The shaft that moves all three poles of a circuit breaker turns 31.5° in two split bearings on the front of a moulded housing, and this part is one half of such a bearing. The shaft's journal is 17.8 mm across and 12.4 mm long between shoulders of 19.05 mm, and the bearing must also hold it endwise; cranks are welded on along the shaft, so it can't be threaded through a closed ring. The housing's face lies 22 mm behind the shaft's axis, with M5 threads 13.5 mm above and below that axis; each bearing takes an estimated 1.7 kN in a short circuit, and 8000 halves are needed a year. With the poles closed, a rod 7.94 mm across that runs parallel to the shaft lies 22.8 mm below its axis and 19.5 mm behind it, and the block must clear that too.

Because the welded cranks rule out a closed bearing, the block splits through the shaft's axis. Each half is 22 mm high, the distance from axis to housing, and the same moulding turned round makes the front half. One mould then serves all 8000.

It is pressed hot from glass-filled polyester, which gives the half-round seat without machining. The seat is 18 mm across, 0.2 mm over the journal. Pressure stays near 1700/(17.8 × 12) = 8 N/mm², and the shaft only swings through a part turn.

A width of 12 mm fits between the journal's shoulders with 0.4 mm of play, so the block also locates the shaft endwise. Two long screws pass through both halves into the housing. Their holes taper from 5.7 to 5.3 mm for release from the mould, and at the joint they leave 1.6 mm of wall beside the seat. The block is 37 mm tall and can't grow: over the closed rod its underside lies 18.3 mm below the axis, which leaves 22.8 − 4.0 − 18.3 = 0.5 mm.

CAD program (FreeCAD, mm):

```python
"""Bearing half.

The origin lies on the shaft's axis: x runs along the shaft, y up, and z from the joint to the outer end.
CASE_FRONT and POLE_SHAFT are places in the whole breaker; only the distance between them counts here.
"""

import math

import FreeCAD as App
import Part
from FreeCAD import Vector

DRAFT = 0.5
CASE_FRONT = 150
POLE_SHAFT = (128, 235)
BEARING_SCREW = 13.5


def rounded_rect(wide, high, radius, z):
    x, y = wide / 2 - radius, high / 2 - radius
    centres = [(x, y), (-x, y), (-x, -y), (x, -y)]
    arcs = [
        Part.makeCircle(radius, Vector(cx, cy, z), Vector(0, 0, 1), 90 * i, 90 * (i + 1))
        for i, (cx, cy) in enumerate(centres)
    ]
    edges = []
    for arc, following in zip(arcs, arcs[1:] + arcs[:1]):
        start = arc.valueAt(arc.LastParameter)
        end = following.valueAt(following.FirstParameter)
        edges += [arc, Part.makeLine(start, end)]
    return Part.Wire(edges)


high = CASE_FRONT - POLE_SHAFT[0]
inset = high * math.tan(math.radians(DRAFT))

block = Part.makeLoft(
    [
        rounded_rect(12, 37, 2, 0),
        rounded_rect(12 - 2 * inset, 37 - 2 * inset, 2 - inset, high),
    ],
    True,
    True,
)
bore = Part.makeCylinder(18 / 2, 14, Vector(-7, 0, 0), Vector(1, 0, 0))
screws = [
    Part.makeCone(5.7 / 2, 5.7 / 2 - inset, high, Vector(0, y, 0))
    for y in (-BEARING_SCREW, BEARING_SCREW)
]

result = block.cut(bore)
for screw in screws:
    result = result.cut(screw)
Part.show(result)
```
